A small water-cooled motor has its stator built up from sheets, 86,000 of them a year. Design the sheet. All sizes are from the motor's axis.

- It is bonded into a tube with a 57 mm bore, which takes away the heat.
- Inside it turns a ten-pole rotor, 30 mm across, at 3,150 rpm under load.
- Twelve coils, one to a tooth. The longest layer has ten wires, each 0.82 mm over the enamel, laid along the tooth.
- Film 0.2 mm thick, with 0.03 mm play, lines the slots.
- The winding needle needs a free lane 2 mm wide into every slot.
- Each sheet passes on up to 0.04 N m.
- The sheets must line up in a bonding jig.

At 86,000 a year a progressive die pays, so the sheet is stamped from M400-50A. Ten poles at 3,150 rpm give 262 Hz, and 0.5 mm sheet keeps eddy losses acceptable without the extra pieces that thinner steel needs.

- The outside is 56.9 mm, which leaves 0.05 mm all round for adhesive and keeps the heat path short.
- The 31 mm bore gives a 0.5 mm running gap.
- Twelve teeth, 3.6 mm wide, carry the coils. From shoe to yoke they measure 9.2 mm; ten wires and the film at both ends take 8.2 + 0.46 = 8.7 mm.
- The slot mouths are 2 mm wide for the needle. The shoes beside them hold the coils in.
- The yoke is thinnest, 1.74 mm, at the middle of each slot. That is about half a tooth, since a tooth's flux divides two ways.
- One notch of 1 mm radius lines the sheets up. It sits behind a tooth, where the yoke is thicker.

The model, in CadQuery:

```python
"""Stator lamination."""

from math import cos, degrees, pi, sin
import cadquery as cq

STATOR_BORE = 57
SLOTS = 12
LAMINATION_T = 0.5
STATOR_D, STATOR_ID = STATOR_BORE - 0.1, 31
TOOTH_W, SHOE_X, YOKE_X = 3.6, 16.6, 25.8
SLOT_MOUTH = 2  # a lane of this width stays free for the winding needle, down to the yoke
KEY_NOTCH_R = 1  # lines the sheets up in the bonding jig
HALF_SLOT = pi / SLOTS


def slot_corner(x, y):
    """A point beside a tooth (x along the tooth, y off its middle), seen from the middle of the slot."""
    return x * cos(HALF_SLOT) + y * sin(HALF_SLOT), x * sin(HALF_SLOT) - y * cos(HALF_SLOT)


def slot_line():
    """Corners of one slot, which lies along +X and opens into the bore."""
    shoe, mouth = slot_corner(SHOE_X, TOOTH_W / 2), SLOT_MOUTH / 2
    side = [(STATOR_ID / 2 - 1, mouth), ((SHOE_X - mouth * sin(HALF_SLOT)) / cos(HALF_SLOT), mouth), shoe, slot_corner(YOKE_X, TOOTH_W / 2)]
    return [(x, -y) for x, y in side] + [(YOKE_X / cos(HALF_SLOT), 0)] + side[::-1]


sheet = cq.Workplane("XY").circle(STATOR_D / 2).circle(STATOR_ID / 2).extrude(LAMINATION_T)

slot = cq.Workplane("XY").polyline(slot_line()).close().extrude(LAMINATION_T)
for i in range(SLOTS):
    sheet = sheet.cut(slot.rotate((0, 0, 0), (0, 0, 1), degrees((2 * i + 1) * HALF_SLOT)))

key_notch = cq.Workplane("XY").center(STATOR_D / 2, 0).circle(KEY_NOTCH_R).extrude(LAMINATION_T)

result = sheet.cut(key_notch)
```
